Between an aircraft cockpit and each battery bay stands an upright wall, which ties the floor to two posts. Take the centre of the battery opening as datum, x sideways and y up, in mm. The floor's underside is at y −332.7 and the upper ring's at +252.7; neighbouring walls leave 646 of width. The floor's edge turns up 22 mm against the wall's cockpit side and is bonded to it. Post rivets of 4.8 mm sit at x ±252, y −291, −246, −201 and +204. A battery 380 wide, on a foot 436 wide and 5 thick, and 296 high with the foot, passes through, and a 504 × 356 cover closes the opening on 14 M3 press-in standoffs: x ±60 and ±180 at y ±166.5, and x ±241 at y −120, 0 and +120. A junction box needs M4 screws at x ±45, y +196, and a 32 mm cable gland sits at (0, −282). In a hard landing the wall passes 1.1 kN to the posts. The bay may be damp. Eighty are needed yearly.

Everything this wall meets can lie against a flat face, so it is a flat 1 mm sheet of 5052-H32, laser-cut with no bends and painted. It measures 644 × 583.4 mm, which leaves 1 mm at top and bottom for fitting and sealing.

The opening is 460 × 310 mm. That gives the battery 7 mm above and below, 12 mm each side of its foot and, above the foot, 40 mm each side for hands. The cover still overlaps the sheet by 22 to 23 mm, enough for a gasket and its screws.

Thin sheet is sufficient because the load runs in its plane. Eight rivets share 1.1 kN, or 138 N each, so bearing is 138 / (4.8 × 1) = 29 MPa. The standoff holes are 4.2 mm, and the gland has 0.3 mm of play.

The part in build123d (millimetres):

```python
"""Tub wall."""

import math
from typing import NamedTuple
from build123d import *

SECTORS = 6
STEP = 360 / SECTORS
RIM_Z = 800
SKIN = 0.8


class Half(NamedTuple):
    """Deck or belly: its depth from the rim line, the radius of its duct lips, the straight collar that ends each lip,
    and its arcs from the rim inward (radius, slope of the normal at the end)."""
    depth: float
    lip: float
    collar: float
    arcs: tuple


DECK = Half(332, 55, 12, ((95, 52), (520, 74), (3400, 83.5)))
BELLY = Half(300, 30, 20, ((45, 50), (540, 74), (3200, 83.7)))
RING_T = 2.5
SHEET = 2
RIVET_V = 12
WALL_RIVET_Z = (585, 630, 675, 1080)
SIGNAL_WAY = (655, 1072)
TUB, TUB_T, TUB_W = 560, 1, 644  # from the centre to a wall; the sealant along its edges is left out
HATCH_Z = 876
HATCH_WINDOW = (460, 310)
HATCH_SCREWS, HATCH_PITCH = (482, 333), 120
TUB_WAY_Z = 594
GLAND_D = 32
BEARER = (30, 40)
BEARER_WALL = 3
BEAM_W = 100
BEAM_WALL = 2
JUNCTION_SCREWS = (-45, 45)
CLEAR = {3: 3.2, 4: 4.5, 5: 5.5, 6: 6.6, 8: 9, 10: 10.5, 12: 12.5}
STANDOFF_HOLE = 4.2
DOME_RIVETS = {"Root rivet": (6.4, SHEET + BEAM_WALL), "Wall rivet": (4.8, TUB_T + SHEET),
               "Bearer rivet": (4.8, SHEET + BEARER_WALL), "Belly rivet": (4, SKIN + RING_T)}  # diameter, grip
BELLY_Z, DECK_Z = RIM_Z - BELLY.depth, RIM_Z + DECK.depth
FRAME_LOW, FRAME_HIGH = BELLY_Z + SKIN + RING_T, DECK_Z - SKIN - RING_T
TUB_Z = FRAME_LOW + BEARER[1]
BEAM_FACE = BEAM_W / 2
CUT = Mode.SUBTRACT


def sin(angle):
    return math.sin(math.radians(angle))


def cos(angle):
    return math.cos(math.radians(angle))


def drill(holes):
    """Through holes along z: (x, y, diameter)."""
    return [Solid.make_cylinder(d / 2, 400, Plane((x, y, -200))) for x, y, d in holes]


def sized(points, diameter):
    return [(x, y, diameter) for x, y in points]


def rivet_hole(rivet):
    return DOME_RIVETS[rivet][0] + 0.15


HATCH_HOLES = [*((n * HATCH_PITCH / 2, side * HATCH_SCREWS[1] / 2) for n in (-3, -1, 1, 3) for side in (-1, 1)),
               *((side * HATCH_SCREWS[0] / 2, n * HATCH_PITCH) for n in (-1, 0, 1) for side in (-1, 1))]
WALL_WAY = (0, TUB_WAY_Z - HATCH_Z)
JUNCTION_HOLES = [(y, SIGNAL_WAY[1] - HATCH_Z) for y in JUNCTION_SCREWS]


def bend_radius(thickness):
    return math.ceil(thickness)


def knee(thickness):
    """Outside radius of a bend."""
    return bend_radius(thickness) + thickness


KNEE = knee(SHEET)
CHEEK_IN = (TUB + TUB_T + KNEE - (BEAM_FACE + KNEE) * sin(STEP / 2)) / cos(STEP / 2)
WALL_RIVET_Y = CHEEK_IN * sin(STEP / 2) - (BEAM_FACE + KNEE) * cos(STEP / 2) - RIVET_V
WALL_HOLES = [(side * WALL_RIVET_Y, z - HATCH_Z) for side in (-1, 1) for z in WALL_RIVET_Z]
rivets = WALL_HOLES

with BuildPart() as wall:
    with BuildSketch():
        with Locations((0, (TUB_Z + FRAME_HIGH) / 2 - HATCH_Z)):
            RectangleRounded(TUB_W, FRAME_HIGH - TUB_Z - 2, 2)
        RectangleRounded(*HATCH_WINDOW, 10, mode=CUT)
    extrude(amount=TUB_T)
    add(drill([*sized(HATCH_HOLES, STANDOFF_HOLE), *sized(rivets, rivet_hole("Wall rivet")), *sized(JUNCTION_HOLES, CLEAR[4]), (*WALL_WAY, GLAND_D + 0.3)]), mode=CUT)

result = wall.part
```
